Six motor leads leave an oil-filled drum through its hollow shaft and enter a terminal box. This part lets them through and keeps the oil back. Depths are from the shaft's outer end.

- Pocket: 18.5 mm across, from 30 to 39 mm deep. Its floor is a shoulder round the 12.5 mm bore from which the leads come.
- Leads: six, 1.6 mm across, with smooth PTFE insulation.
- A stiff washer, 18.2 mm across, presses on the outer face and comes to rest 30.2 mm deep. Its holes follow the pattern chosen here.
- Access is only from the shaft's end, through an M20 × 1.5 thread.
- Oil: warm mineral oil at up to 0.5 bar. Outdoor cold: down to -25 °C.
- It must come out again for an overhaul.
- Make 3,000 a year.

Potting the leads would be simple, but compound hardly sticks to PTFE and would have to be dug out at an overhaul. I use a rubber plug that seals by being squeezed. NBR stands mineral oil.

The plug is 18.5 mm across, as is its pocket, and 10 mm long. The washer stops 39 - 30.2 = 8.8 mm from the shoulder, so it shortens the plug by 1.2 mm, or 12%. Rubber hardly changes its volume, and so it presses on the pocket's wall and shuts round each lead. The oil pushes back with only 0.05 × π × 18.5² / 4 = 13 N.

The six holes are 1.6 mm, the size of the leads, on a 9 mm circle. The leads then span 10.6 mm and pass the 12.5 mm bore without touching its edge. Between neighbouring holes 2.9 mm of rubber remains.

The plug is moulded, with pins for the holes. A drill or punch would wander in soft rubber over a depth six times the hole's width.

CAD program (CadQuery, mm):

```python
"""Lead seal. Squeezed against the shoulder of its pocket, it shuts round each lead and keeps the oil out of the box"""

import cadquery as cq

LEAD_D = 1.6
SEAL_POCKET_D = 18.5
LEAD_SEAL_L = 10
LEADS, LEAD_CIRCLE = 6, 9

seal = (
    cq.Workplane("XY")
    .circle(SEAL_POCKET_D / 2)
    .polarArray(LEAD_CIRCLE / 2, 0, 360, LEADS)
    .circle(LEAD_D / 2)
    .extrude(LEAD_SEAL_L)
)

result = seal
```
